A 2 kg laboratory heater stands on three of these, with up to 10 N more from its flask, and must neither slide while its knob is turned nor on a bench that slopes by 10°. Each goes under a 0.8 mm steel floor whose underside is to be 17.5 mm above the bench, at a Ø4.5 hole; the flat of the floor ends 9.2 mm from the hole's centre. They meet water and ethanol in cleaning, and 24,000 are needed a year.

Grip calls for rubber, and at 24,000 a year a compression mould pays. I choose NBR. On a 10° slope it needs a friction coefficient of only tan 10° = 0.18.

The foot is 17.5 mm high and tapers from Ø18 at the floor, just inside the 9.2 mm of flat, to Ø16 near the bench, so it leaves the mould easily. A small bead, Ø16.5, rounds the lower edge; it is soft enough to strip out.

An M4 screw goes up through a Ø4.5 hole. Its head and washer sit in a recess, Ø9.6 at the top and widening by 1.5° a side, under a 6 mm web. The head ends about 7.6 mm above the bench, so steel never touches it. The remaining rim has some 120 mm² of contact; a third of 30 N on it is under 0.1 MPa.

The part in OpenSCAD (millimetres):

```openscad
// Foot.

$fn = 96;

PAN_Z = 17.5;
M4_CLEAR = 4.5;
FOOT_TOP_D = 18;
FOOT_D = 16;
BEAD_D = 16.5;
BEAD_H = 2.4;
FOOT_WEB = 6;
FOOT_RECESS_D = 9.6;
FOOT_DRAFT = 1.5;

eps = 0.01;

// The bead's arc bulges from FOOT_D to BEAD_D over BEAD_H
bulge = (BEAD_D - FOOT_D) / 2;
bead_r = (pow(BEAD_H / 2, 2) + pow(bulge, 2)) / (2 * bulge);
bead_angle = asin(BEAD_H / 2 / bead_r);
bead_steps = 16;

module body() {
    rotate_extrude()
        polygon(concat(
            [[0, 0], [FOOT_D / 2, 0]],
            [for (i = [1 : bead_steps - 1])
                let (a = bead_angle * (2 * i / bead_steps - 1))
                [BEAD_D / 2 - bead_r + bead_r * cos(a), BEAD_H / 2 + bead_r * sin(a)]],
            [[FOOT_D / 2, BEAD_H], [FOOT_TOP_D / 2, PAN_Z], [0, PAN_Z]]
        ));
}

// recess for the screw, wider towards the bottom
module recess() {
    depth = PAN_Z - FOOT_WEB + eps;
    translate([0, 0, -eps])
        cylinder(h = depth,
                 r1 = FOOT_RECESS_D / 2 + depth * tan(FOOT_DRAFT),
                 r2 = FOOT_RECESS_D / 2);
}

difference() {
    body();
    recess();
    translate([0, 0, -eps])
        cylinder(h = PAN_Z + 2 * eps, d = M4_CLEAR);
}
```
